Backup batteries in a welding robot's base are changed through a window in its cast drum. Please design the door over it. Datum: the drum's axis and its foot, z up; angles run from the window's middle. The window is 104 mm wide and reaches from z 65 to 128. Round it the drum has a cylindrical seat of radius 171.5 mm, which spans 22.3° to each side and z 31 to 141. Four M3 threads point at the axis, at ±20° and z 38 and 134. The door sees spatter, dust and the odd boot, but no working load. A technician opens it every year or two with a hex key. We build 400 robots a year, with one door each.

A curved door follows the seat and closes the window without a frame. I cut it from 1.5 mm DC01 and roll it to an inner radius of 171.5 mm, so it lies on the seat all round the window. Powder coat protects it. Sheet on a cast seat still lets fine dust past, so a thin bead of liquid gasket goes round the window before the door is screwed on, and is renewed at each opening.

It spans 44° and z 32 to 140, which leaves about 1 mm of seat free all round for coating and casting spread. At the sides it overlaps the window by about 13 mm, at the top by 12 mm.

The four 3.4 mm holes sit 6 mm from the edges. They are cut in the flat sheet and point at the axis once it is rolled, as the threads do. Four small screws are quick to undo, and a dented door is cheap to replace.

CAD program (CadQuery, mm):

```python
"""Hatch, about the drum's axis and foot. The window's middle lies at 270 degrees, toward -Y."""

import math
import cadquery as cq

CLEARANCE = 3.4  # for M3


def grid(width, height, x=0.0, y=0.0):
    return tuple((x + i * width / 2, y + j * height / 2) for i, j in ((-1, -1), (1, -1), (1, 1), (-1, 1)))


def polar(radius, angle):
    return radius * math.cos(math.radians(angle)), radius * math.sin(math.radians(angle))


HATCH_R = 171.5
HATCH_HALF_ANGLE = 22
HATCH_Z = (32, 140)
SHEET = 1.5
HATCH_SPOTS = grid(40, 96, 270, sum(HATCH_Z) / 2)  # angle, height

start, end = 270 - HATCH_HALF_ANGLE, 270 + HATCH_HALF_ANGLE

hatch = (
    cq.Workplane("XY", origin=(0, 0, HATCH_Z[0]))
    .moveTo(*polar(HATCH_R, start))
    .threePointArc(polar(HATCH_R, 270), polar(HATCH_R, end))
    .lineTo(*polar(HATCH_R + SHEET, end))
    .threePointArc(polar(HATCH_R + SHEET, 270), polar(HATCH_R + SHEET, start))
    .close()
    .extrude(HATCH_Z[1] - HATCH_Z[0])
)

for angle, z in HATCH_SPOTS:
    face = cq.Plane(origin=(0, 0, z), xDir=(0, 0, 1), normal=(*polar(1, angle), 0))
    hatch = hatch.cut(cq.Workplane(face).circle(CLEARANCE / 2).extrude(HATCH_R + 2 * SHEET))

result = hatch
```
